- Closes the pocket that holds a laser scanner, on the side of a torch mount that faces a 400 A plasma arc.
- The mount's face is flat, 74 mm wide and 128 mm long. Datum: the middle of its lower edge.
- The pocket is 52 × 96 mm and runs from 22 to 118 mm up.
- M3 threads: at 8 and 123 mm up, three each, at x = −31.5, 0 and 31.5; at 64 mm up, two, at x = ±31.5.
- Hot spatter and radiant heat; no mechanical load. The scanner looks out elsewhere.
- Nothing should stand proud for slag to catch on.
- It gets replaced when worn. 40 a year.

Spatter is the enemy here. Steel spatter welds itself to a steel plate, while copper carries the heat away so fast that most drops fall off. So this is a copper plate, laser-cut to the mount's own 74 × 128 mm outline with 2 mm corners. There is no window, as the scanner doesn't look this way.

It is 3 mm thick. A countersunk M3 head takes about 1.7 mm of that and still has 1.3 mm under it, and the heads end up flush. In a sheet under 1.7 mm they would stand out. All eight threads are used: they ring the pocket, so the plate can't lift between screws when the arc heats it. Being flat, it is cheap enough to change whenever it is pitted.

The part in CadQuery (millimetres):

```python
"""Shield. Its back lies on z = 0, and y runs up it from 14 mm above the middle of the lower edge."""

import cadquery as cq

CLEARANCE = {3: 3.4, 4: 4.5, 5: 5.5, 6: 6.6, 8: 9, 10: 11, 12: 13.5}
SENSOR_END = 58
MOUNT_WIDTH, MOUNT_UNDER = 74, 100
MOUNT_OUTLINE = [(-36, SENSOR_END), (50, SENSOR_END), (50, 8), (88, -24), (MOUNT_UNDER, -14), (MOUNT_UNDER, 114)]
SHIELD_THICK, SHIELD_SCREWS = 3, [(y, z) for y in (-31.5, 0, 31.5) for z in (-6, 50, 109) if (y, z) != (0, 50)]


def countersunk(body, d, points):
    head = 1.12 * d  # ISO 10642
    return (
        body.faces(">Z")
        .workplane(origin=(0, 0, 0))
        .pushPoints(points)
        .cskHole(CLEARANCE[d], 2 * head, 90)
    )


start, end = MOUNT_OUTLINE[-2][1], MOUNT_OUTLINE[-1][1]

shield = (
    cq.Workplane("XY")
    .center(0, (start + end) / 2)
    .rect(MOUNT_WIDTH, end - start)
    .extrude(SHIELD_THICK)
    .edges("|Z")
    .fillet(2)
)
shield = countersunk(shield, 3, SHIELD_SCREWS)

result = shield
```
